- Ends one side of a soft shin cuff on a leg exoskeleton: it joins the band, two strap loops and the cuff's pivot.
- Datum: the pivot, a 5 mm barrel at mid-height.
- Band: padded cloth, 3 mm thick and 74 mm high, ending 19 mm behind the pivot.
- Loops: two rectangles of 3 mm wire, one above the other, centred 20 mm above and below the pivot. Their front bars stand 20.5 mm behind it, each with 33 mm of clear length.
- Load: half the shin's force, about 50 N each stride and 200 N in a stumble, fore and aft at the pivot.
- It flexes at every step, beside the skin.
- Eight a year.

Cloth alone would fray at a 5 mm barrel, so a tougher skin has to take the pivot. I cut the tab from 1.5 mm leather, 66 × 76 mm, and fold it round the loops' front bars. Its two legs lie 3 mm apart, exactly the band's thickness, and are sewn through it.

Both legs reach 9 mm ahead of the pivot and have a 5.2 mm hole there, so the barrel bears on two layers: 200 / (5 × 3) = 13 MPa in a stumble, if the band carries nothing. That is to be tested on the chosen hide.

At the fold, a 10 mm notch in the middle and a 3 mm step at each end leave two tongues 30 mm wide. Each fits in its loop's 33 mm, and the wire's corners stay free.

The part in CadQuery (millimetres):

```python
"""Cuff tab. Leather, folded round two wire loops and sewn over the band's end; it carries the pivot.
The origin is the middle of one leg's front edge. x points back to the loops, and the pivot's axis runs along y at x = 9, z = 0."""

import cadquery as cq

END_PLAY = 0.1
WEB_T = 1.5
CUFF_H = 74
CUFF_X = (-19, 55)
CUFF_NUT_BARREL = (5, 9.5)
STRAP_W = 32
STRAP_Z = 20
TAB_FRONT = 9
LOOP_WIRE = 3

LOOP_X, HOOK_R = CUFF_X[0] - LOOP_WIRE / 2, (LOOP_WIRE + WEB_T) / 2

leg = TAB_FRONT - LOOP_X
notch = 2 * STRAP_Z - STRAP_W + 2
inner, outer = HOOK_R - WEB_T / 2, HOOK_R + WEB_T / 2

# The folded strip, with the legs' front corners rounded
tab = (
    cq.Workplane("XY")
    .moveTo(0, HOOK_R - outer)
    .lineTo(leg, HOOK_R - outer)
    .threePointArc((leg + outer, HOOK_R), (leg, HOOK_R + outer))
    .lineTo(0, HOOK_R + outer)
    .lineTo(0, HOOK_R + inner)
    .lineTo(leg, HOOK_R + inner)
    .threePointArc((leg + inner, HOOK_R), (leg, HOOK_R - inner))
    .lineTo(0, HOOK_R - inner)
    .close()
    .extrude((CUFF_H + 2) / 2, both=True)
    .edges("|Y")
    .fillet(5)
)

# Notches across the fold leave one hook for each wire loop
notch_length = 20
notches = (
    cq.Workplane("XZ")
    .pushPoints([(leg - LOOP_WIRE + notch_length / 2, k * 2 * STRAP_Z) for k in (-1, 0, 1)])
    .rect(notch_length, notch)
    .extrude(20, both=True)
    .edges("|Y")
    .fillet(2)
)

# Pivot hole through both legs
pivot = (
    cq.Workplane("XZ")
    .moveTo(TAB_FRONT, 0)
    .circle(CUFF_NUT_BARREL[0] / 2 + END_PLAY)
    .extrude(20, both=True)
)

result = tab.cut(notches).cut(pivot)
```
